A survey boat finds its heading from two satellite antennas set wide apart. Each needs an arm reaching out sideways from the boat's top frame.

Datum: the outer face of the frame's side rail, outboard positive.
- The rail is 30 mm square. An M8 screw comes through it on the arm's axis and projects 19 mm.
- The antenna's centre is at 257. Its two supports are held to the arm's front face by M6 screws at 245 and 269. The antenna's mounting plate reaches to 281.
- A 3 mm antenna lead runs along the arm and should lie protected.
- An M8 screw with a 24 mm washer closes the tip.
- The boat's fenders reach to 370. The arm must stay inside them.
- People pull on it: 100 N at the tip, in any direction.
- Rain and salt spray. Two are needed a year.

The arm needs threads in both ends, screws along one face and a sheltered way for a cable. T-slot profile, 30 mm square, has all of these in its section: a core to tap, slots for M6 nuts, and a top slot in which the lead lies. It is sawn from anodised 6063-T6.

I make it 300 long. The tip then stands 19 mm beyond the antenna's plate and takes a knock first, yet stays about 70 mm inside the fenders. Both ends are tapped M8, 24 deep.

A 100 N pull at the tip gives 30 N m at the rail, or 15 MPa on a section modulus of about 1,970 mm³. The tip bends by about 0.4 mm. The single root screw must hold the end face shut. That face bears on the flats beside the rail's slot, 208 mm² with a section modulus of about 1,055 mm³, so this takes 30 N m × 208 / 1,055, or about 5,900 N of preload. An M8 tightened to 15 N m gives about 9,000 N.

The free end's edges are broken by 0.3 for people's hands.

The part in FreeCAD (millimetres):

```python
"""Antenna arm, drawn on end: z = 0 is the rail's outer face, and z runs outboard along the arm's axis."""

import FreeCAD as App
import Part
from FreeCAD import Vector

Z = Vector(0, 0, 1)
DEBURR = 0.3
PROFILE, PROFILE_R, CORE_D, VOID_D, VOID_AT = 30, 2, 6.8, 4.2, 11.6  # 30 x 30 T-slot profile, slot 8
SLOT_W, SLOT_ROOM, SLOT_LIP, SLOT_DEPTH, SLOT_FLOOR = 8.2, 16.5, 2.2, 9, 8.5
HALF = PROFILE / 2
BOLT_D = 8
CORE_THREAD = 24
ARM_L = 300


def profile_bar(length):
    floor, shoulder = HALF - SLOT_DEPTH, HALF - SLOT_DEPTH + (SLOT_ROOM - SLOT_FLOOR) / 2
    flank = [(floor, SLOT_FLOOR / 2), (shoulder, SLOT_ROOM / 2), (HALF - SLOT_LIP, SLOT_ROOM / 2), (HALF - SLOT_LIP, SLOT_W / 2), (HALF, SLOT_W / 2)]
    points = [Vector(x, -y, 0) for x, y in flank] + [Vector(x, y, 0) for x, y in flank[::-1]]
    slot = Part.Face(Part.makePolygon(points + points[:1])).extrude(Z * length)

    bar = Part.makeBox(PROFILE, PROFILE, length, Vector(-HALF, -HALF, 0))
    bar = bar.makeFillet(PROFILE_R, [e for e in bar.Edges if e.BoundBox.ZLength > length / 2])
    cuts = [slot.rotated(Vector(0, 0, 0), Z, angle) for angle in (0, 90, 180, 270)]
    for x in (-VOID_AT, VOID_AT):
        for y in (-VOID_AT, VOID_AT):
            cuts.append(Part.makeCylinder(VOID_D / 2, length, Vector(x, y, 0)))
    cuts.append(Part.makeCylinder(CORE_D / 2, length))
    return bar.cut(cuts)


bar = profile_bar(ARM_L)
bar = bar.makeChamfer(DEBURR, [e for e in bar.Edges if e.CenterOfMass.z > ARM_L - 0.01])
for z in (0, ARM_L - CORE_THREAD):
    bar = bar.cut(Part.makeCylinder(BOLT_D / 2, CORE_THREAD, Vector(0, 0, z)))

result = bar
Part.show(result)
```
